Some holes on our robot kit stay open where they show: under the claws, at the trunk's end and on the tail boom. Please design a small stopper for them that a child can push in and pull out with two fingers.

The holes are in ABS frames and bars, 7.8 mm in diameter for at least 3.7 mm of depth; in the frames they then narrow to 6.7 mm. They lie 10 mm apart, and the stopper must not cover the next hole. It has to stay in when the claw snaps or the robot is knocked over, and it carries no other load. Count on 80,000 a year, used indoors and handled a lot.

This is a peg, a flange and a knob in one piece of acetal, which keeps its spring through many insertions.

The peg is 7.86 mm in diameter, 0.06 over the hole, and 3.7 mm long, so in the shallowest hole its tip reaches the narrowing just as the flange meets the frame. If moulding tolerance brings it there sooner, the flange stands off by that little, which does no harm. Four small ribs stand out to 8.0 mm and crush as it goes in. They take up the moulding tolerance of both pieces, so the grip does not depend on a perfect hole.

The flange is 9.8 mm across and 1.2 mm thick. It covers the hole's mouth and stays within the 10 mm spacing. The knob above it, 7.2 mm in diameter and 4 mm high, gives the fingers something to hold.

Peg and knob are both hollow, with walls of 1.2 to 1.3 mm where they meet the flange, which match it, and 1.1 mm at the knob's rim and 0.9 mm at the peg's tip, so nothing sinks and the peg can give a little. The mould parts at the flange and opens straight, with no slides.

CAD program (FreeCAD, mm):

```python
"""Button pin. A peg below a flange, with a knob to pull it by."""

import math

import FreeCAD as App
import Part
from FreeCAD import Vector

HOLE_D, LEAD_IN = 7.8, 0.3
GRIP_L = 2.8  # the part of a seat or peg that has no draft
GRIP = 0.06
PEG_D, PEG_L, PEG_BORE = HOLE_D + GRIP, 3.7, 5.4
RIB_CRUSH, RIB_R = 0.2, 0.6  # crush ribs on the peg: tight by twice the moulding tolerance
ANCHOR_BORE = 4.6
BUTTON_D, BUTTON_T, BUTTON_KNOB_D, BUTTON_KNOB_L = 9.8, 1.2, 7.2, 4


def crush_ribs(low, high):
    """Four ribs along a peg, whose crests give way in the seat."""
    r = (HOLE_D + RIB_CRUSH) / 2 - RIB_R
    ribs = []
    for angle in (45, 135, 225, 315):
        a = math.radians(angle)
        ribs.append(Part.makeCylinder(RIB_R, high - low, Vector(r * math.cos(a), r * math.sin(a), low)))
    return ribs


top = BUTTON_T + BUTTON_KNOB_L
points = [(0, BUTTON_T), (0, 0), (PEG_BORE / 2, 0), (PEG_BORE / 2 + 0.05, -PEG_L), (PEG_D / 2 - LEAD_IN, -PEG_L), (PEG_D / 2, -GRIP_L), (PEG_D / 2, 0), (BUTTON_D / 2, 0), (BUTTON_D / 2, BUTTON_T), (BUTTON_KNOB_D / 2, BUTTON_T), (BUTTON_KNOB_D / 2 - 0.1, top), (ANCHOR_BORE / 2 + 0.1, top), (ANCHOR_BORE / 2, BUTTON_T)]
profile = Part.Face(Part.makePolygon([Vector(x, 0, z) for x, z in points + points[:1]]))
pin = profile.revolve(Vector(0, 0, 0), Vector(0, 0, 1), 360)
pin = pin.multiFuse(crush_ribs(0.1 - GRIP_L, 0)).removeSplitter()

result = pin
Part.show(result)
```
